The lower shell of a split tube furnace is a folded 1.5 mm steel skin that needs a wall at its terminal end; from the tube's axis the skin is 215 mm wide to each side and runs from 1.5 to 220 mm down, with a V on each side that starts at 120 mm, stands 25 mm out at 145 mm and ends at 170 mm, and its bends are 4.5 mm in outside radius. An insulation collar of 60 mm diameter passes through on the axis, and three studs for a tube support stand within 14 mm of the middle, 80 to 116 mm down. For heater changes on site, a socket must reach a live terminal's bolt at 63 mm to each side and 26 mm down and its fixing nut 20 mm lower, behind covers of 80 x 72 mm, centred 68 mm out and 44 mm down, each with two M4 screws 66 mm apart; 60 walls a year.

The wall closes the shell's end and still gives access to both heater terminals. A flat blank of 1.5 mm DC01 does this: laser-cut, welded to the skin and powder-coated.

Its outline follows the outside of the skin, V ribs included, with corners of 4.5 mm radius like the skin's bends. The wall therefore covers the skin's edge and lies flush all round. A notch of 30.5 mm radius clears the collar by 0.5 mm.

Each hatch is 50 x 60 mm with 8 mm corners, and spans 43 to 93 mm sideways and 14 to 74 mm down. Bolt and nut both lie inside it, with 12 mm from the bolt's centre to the nearest edge. The cover laps the opening by 15 mm at the sides and 6 mm above and below.

The cover's screws go into clinch nuts in 5.4 mm holes, as 1.5 mm sheet is too thin to tap for M4. The hatches end 74 mm down, so the support's studs stand on whole sheet below them.

The model, in FreeCAD:

```python
"""Shell hatch wall."""

import FreeCAD as App
import Part
from FreeCAD import Vector

SHEET = 1.5  # painted steel
SIDES = (-1, 1)
CLINCH = {3: (4.2, 6.3, 1.5), 4: (5.4, 7.9, 2), 6: (8.7, 11, 4)}  # shank, body, height
CAB_BEND = 3
BODY_W = 430
SHELL_H = 220
SEAM = 1.5  # each rim from the split plane
HATCH_Y, HATCH_Z, HATCH_W, HATCH_H = 68, 44, 50, 60  # one hatch before each heater terminal
HATCH_CORNER = 8
HATCH_PITCH = 66
RIB_Z, RIB = -145, 25
COLLAR_D = 60


def both_sides(half, *middle):
    """Half an outline, what lies on its middle line, and the half mirrored."""
    return [*half, *middle, *[(-p[0], *p[1:]) for p in reversed(half)]]


def round_corners(shape, radius):
    """Fillet the edges that run through the sheet, along X."""
    return shape.makeFillet(radius, [e for e in shape.Edges if e.BoundBox.XLength > SHEET / 2])


SHELL_SIDE = [(-BODY_W / 2, -SEAM), (-BODY_W / 2, RIB_Z + RIB), (-BODY_W / 2 - RIB, RIB_Z), (-BODY_W / 2, RIB_Z - RIB), (-BODY_W / 2, -SHELL_H)]


def make_shell_end():
    points = [Vector(-SHEET / 2, y, z) for y, z in both_sides(SHELL_SIDE)]
    blank = Part.Face(Part.makePolygon(points + points[:1])).extrude(Vector(SHEET, 0, 0))
    blank = round_corners(blank, CAB_BEND + SHEET)
    collar = Part.makeCylinder(COLLAR_D / 2 + 0.5, 2 * SHEET, Vector(-SHEET, 0, 0), Vector(1, 0, 0))
    return blank.cut(collar)


wall = make_shell_end()
z = -HATCH_Z

cutters = []
for s in SIDES:
    y = s * HATCH_Y
    hatch = Part.makeBox(2 * SHEET, HATCH_W, HATCH_H, Vector(-SHEET, y - HATCH_W / 2, z - HATCH_H / 2))
    cutters.append(round_corners(hatch, HATCH_CORNER))
    for side in SIDES:
        cutters.append(Part.makeCylinder(CLINCH[4][0] / 2, 2 * SHEET, Vector(-SHEET, y + side * HATCH_PITCH / 2, z), Vector(1, 0, 0)))

result = wall.cut(cutters)
Part.show(result)
```
